A pilot coil in a pneumatic valve terminal needs a former for 3,700 turns of 0.06 mm enamelled wire, which also holds the coil's two terminal pins, each 0.6 mm thick and 4 mm long. It stands between steel yoke legs 12.5 mm apart in a room 8.3 mm wide; from the lower leg's upper face, a 3.0 mm core fills the bore to 6 mm and a 2.9 mm armature moves above it without touching, while the pins, 2.75 mm either side and 3.8 mm behind the axis, must pass the upper leg's round end (3.6 mm radius) and come through a circuit board lying from 14.7 to 15.5 mm. The coil is held all shift at 19 mA and 440 ohms, 0.16 W, in air up to 50 °C, and yearly demand is 220,000.

Nearly all the space has to go to copper, so the walls are as thin as 0.6 mm. Between the flanges that leaves 11.2 mm of length and 1.8 mm of depth, or 20.2 mm². The wire's copper takes 3,700 x 0.00283 = 10.5 mm², a fill of 52%.

The part is injection moulded in PA6 without glass, as fibres at the surface could scrape such thin wire. The mould's halves form the winding room, and slides from both ends core the bore and the pin holes.

The 3.1 mm bore leaves 0.1 mm round the armature. The flanges are 8 mm square, and the height of 12.4 mm leaves 0.1 mm between the legs.

Two 2 mm posts carry the pins and pass the yoke's round end by 0.09 mm. They reach 14 mm up, so the pins stand 0.8 mm out of the board for soldering. Their 0.58 mm holes grip the pins over 1.7 mm and are blind, with 0.5 mm of plastic left above the winding. A notch in the upper flange lets the wire's ends out.

The model, in FreeCAD:

```python
"""Bobbin."""

import FreeCAD as App
import Part
from FreeCAD import Vector

BOBBIN_BORE = 3.1
BOBBIN_WALL = 0.6
BOBBIN_H = 12.4
BOBBIN_W = 8
COIL_PIN_D = 0.6
COIL_PIN_GRIP = 1.7
COIL_POST_D = 2
COIL_POST_TOP = BOBBIN_H + 1.6
COIL_PINS = [(x, 3.8) for x in (-2.75, 2.75)]
DOWN = Vector(0, 0, -1)


def block(x0, x1, y0, y1, z0, z1):
    return Part.makeBox(x1 - x0, y1 - y0, z1 - z0, Vector(x0, y0, z0))


flange = BOBBIN_H - BOBBIN_WALL
plate = block(-BOBBIN_W / 2, BOBBIN_W / 2, -BOBBIN_W / 2, BOBBIN_W / 2, 0, BOBBIN_WALL)
corners = [e for e in plate.Edges if abs(e.Length - BOBBIN_WALL) < 1e-6]
plate = plate.makeFillet(0.5, corners)

tube = Part.makeCylinder(BOBBIN_BORE / 2 + BOBBIN_WALL, BOBBIN_H)
bobbin = tube.multiFuse([plate, plate.translated(Vector(0, 0, flange))])
bobbin = bobbin.cut(Part.makeCylinder(BOBBIN_BORE / 2, BOBBIN_H))
bobbin = bobbin.cut(block(-2.4, 2.4, 3.4, BOBBIN_W, flange, BOBBIN_H))  # lets the wire's ends out

for x, y in COIL_PINS:  # posts, whose blind holes keep the pins off the winding
    post = Part.makeCylinder(COIL_POST_D / 2, COIL_POST_TOP - flange, Vector(x, y, flange))
    bobbin = bobbin.fuse(post)
    hole = Part.makeCylinder((COIL_PIN_D - 0.02) / 2, COIL_PIN_GRIP, Vector(x, y, COIL_POST_TOP), DOWN)
    bobbin = bobbin.cut(hole)  # the pin's knurl bites here but isn't drawn

result = bobbin.removeSplitter()
Part.show(result)
```
